A mobile robot's drive wheel and rear castor share a lever on each side. This part is the lever's main plate. Datum: pivot axis; x rearward, z up, in mm.

- Pivot hub: 35 across, through the plate.
- Drive side: a 50 × 50 steel block against the outer face, centred at (−80, −9). It brings 450 N upward, 35 N m in the plate's plane and 120 N m of twist about x.
- Castor side: a steel block filling x 115 to 145, z 55 to 85, loaded with up to 1000 N.
- The castor swivels about x = 130, on an axis 13 outside the plate's middle plane; wheel 125 across and 32 wide, trail 38, axle at z = −37.5.
- Upward swing ends at 3.5°, against a post's flat end at z = 106, x 115 to 145.
- The rear end rises through a deck slot 20 wide.
- Left and right: 600 a year.

Twist decides the thickness. Between hub and drive block the plate is about 78 mm tall; at 12 mm thick, 120 N m gives about 35 MPa. It also leaves 4 mm each side in the deck slot. Mild steel S235 suits the welded blocks and hub, and laser cutting gives the curved outline at once. A flat plate has no left or right, so one shape serves both sides.

The drive end stands at least 10 mm past the block all round, as a land for the weld. The hub hole is 35.2 mm.

Behind the pivot the plate narrows to a neck of about 37 mm, which passes some 5 mm from the swivelling wheel. With 1000 N on a castor that trails sideways, bending and twist together give about 70 MPa there. The heel wraps the castor block's front and top, and its upper edge slopes by 3.5° so that it meets the post flat.

The part in FreeCAD (millimetres):

```python
"""Rocker, drawn flat: x rearward, y up (the brief's z), thickness along z. The pivot axis is at x = 185, y = 100; the spacer is the drive side's block."""

import math
import FreeCAD as App
import Part
from FreeCAD import Vector

POST_X = 315
POST = 30
PLATE_Z = 155
TAB_PLAY = 0.2
ROCKER_T = 12
PIVOT_X = 185
PIVOT_Z = 100
ROCKER_RANGE = (-5.5, 3.5)
HUB_D = 35
REAR_POST_Z = 206
SPACER = (50, 20, 50)
SPACER_X = 105
SPACER_Z = 91
SPACER_LAND = 10


def outline(points):
    """A face through corners (x, y) or (x, y, radius)."""
    corners = [Vector(p[0], p[1], 0) for p in points]
    edges = []
    first = last = None
    for i, p in enumerate(points):
        corner = corners[i]
        start = end = corner
        arc = None
        if len(p) > 2:
            back = (corners[i - 1] - corner).normalize()
            ahead = (corners[(i + 1) % len(corners)] - corner).normalize()
            half = back.getAngle(ahead) / 2
            start = corner + back * (p[2] / math.tan(half))
            end = corner + ahead * (p[2] / math.tan(half))
            middle = corner + (back + ahead).normalize() * (p[2] / math.sin(half) - p[2])
            arc = Part.Arc(start, middle, end).toShape()
        if last is None:
            first = start
        else:
            edges.append(Part.LineSegment(last, start).toShape())
        if arc:
            edges.append(arc)
        last = end
    edges.append(Part.LineSegment(last, first).toShape())
    return Part.Face(Part.Wire(edges))


def rocked(x, z, angle):
    """The point of the rocker that comes to x, z at this angle."""
    turned = App.Rotation(Vector(0, 0, 1), -angle).multVec(Vector(x - PIVOT_X, z - PIVOT_Z, 0))
    return PIVOT_X + turned.x, PIVOT_Z + turned.y


def spacer_land(side):
    """The lower and the upper corner of a plate that ends before (-1) or behind (1) the spacer."""
    return [(SPACER_X + side * (SPACER[0] / 2 + SPACER_LAND), SPACER_Z + s * (SPACER[2] / 2 + SPACER_LAND), SPACER_LAND) for s in (-1, 1)]


def make_rocker():
    """Its heel stops under the rear post; the neck clears the swivelling castor."""
    seat, up, (low, high) = POST_X - POST / 2, ROCKER_RANGE[1], spacer_land(-1)
    belly = [low, spacer_land(1)[0], (PIVOT_X + 18, PIVOT_Z - 27, 18), (POST_X - 75, 130, 40), (seat, PLATE_Z)]
    heel = [(seat, PLATE_Z + POST), (seat + POST, PLATE_Z + POST), (*rocked(seat + POST - 6, REAR_POST_Z, up), 3), (*rocked(seat - 35, REAR_POST_Z, up), 15)]
    back = [(PIVOT_X + 15, PLATE_Z - 12, 30), high]
    plate = outline(belly + heel + back).extrude(Vector(0, 0, ROCKER_T))
    hub = Part.makeCylinder((HUB_D + TAB_PLAY) / 2, ROCKER_T + 2, Vector(PIVOT_X, PIVOT_Z, -1))
    return plate.cut(hub)


result = make_rocker()
Part.show(result)
```
